A damper under a moving theatre floor hangs in a gimbal with two crossing pivots. Each pivot turns on two hardened shoulder screws of 20 mm diameter, and I want a replaceable bearing for them. The bearing is pressed into a reamed 25 mm hole through 15 mm steel. It must also keep the steel faces apart: the gap to the neighbouring part is 3.2 mm at one pivot and 3.8 mm at the other, and that part is slid in sideways at assembly. The damper's 2.7 kN is shared by two bearings. Motion is slow rocking of up to 3° each way, all day, with paste applied once at assembly. Four a year.

Slow rocking never builds an oil film, so I choose phosphor bronze with MoS2 paste. The pressure is low: 1,350 N/(20 × 15 mm) = 4.5 MPa.

The seat is turned to 25.07 mm for a press fit in the 25 mm hole, and is 15 mm long, the thickness of the steel. Pressing it in squeezes the bore, so I turn that to 20.1 mm and expect about 20.05 mm afterwards, which still leaves running play on the screw.

A flange of 32 × 3 mm takes the side thrust. It leaves 0.2 mm of end play in the tighter gap and 0.8 mm in the wider. Its outer rim has a 1 mm chamfer, so the part slid in sideways rides over it instead of catching. Half-millimetre chamfers at the far end start the press fit and the screw.

Seat and bore are turned in one chucking, which keeps them concentric.

CAD program (OpenSCAD, mm):

```openscad
// Gimbal bush. The flange lies below z = 0; its chamfer leads in the neighbouring part, which is slid in sideways.

$fn = 96;

medium = 15;
lead_in = 0.5;
shoulder_d = 20;
bush_d = 25;
bush_flange = [32, 3];  // diameter, thickness
bush_play = 0.1;
bush_press = 0.07;
bush_lead = 1;

bore = (shoulder_d + bush_play) / 2;
seat = (bush_d + bush_press) / 2;
flange = bush_flange[0] / 2;

rotate_extrude()
    polygon([
        [bore, -bush_flange[1]],
        [flange - bush_lead, -bush_flange[1]],
        [flange, bush_lead - bush_flange[1]],
        [flange, 0],
        [seat, 0],
        [seat, medium - lead_in],
        [seat - lead_in, medium],
        [bore + lead_in, medium],
        [bore, medium - lead_in]
    ]);
```
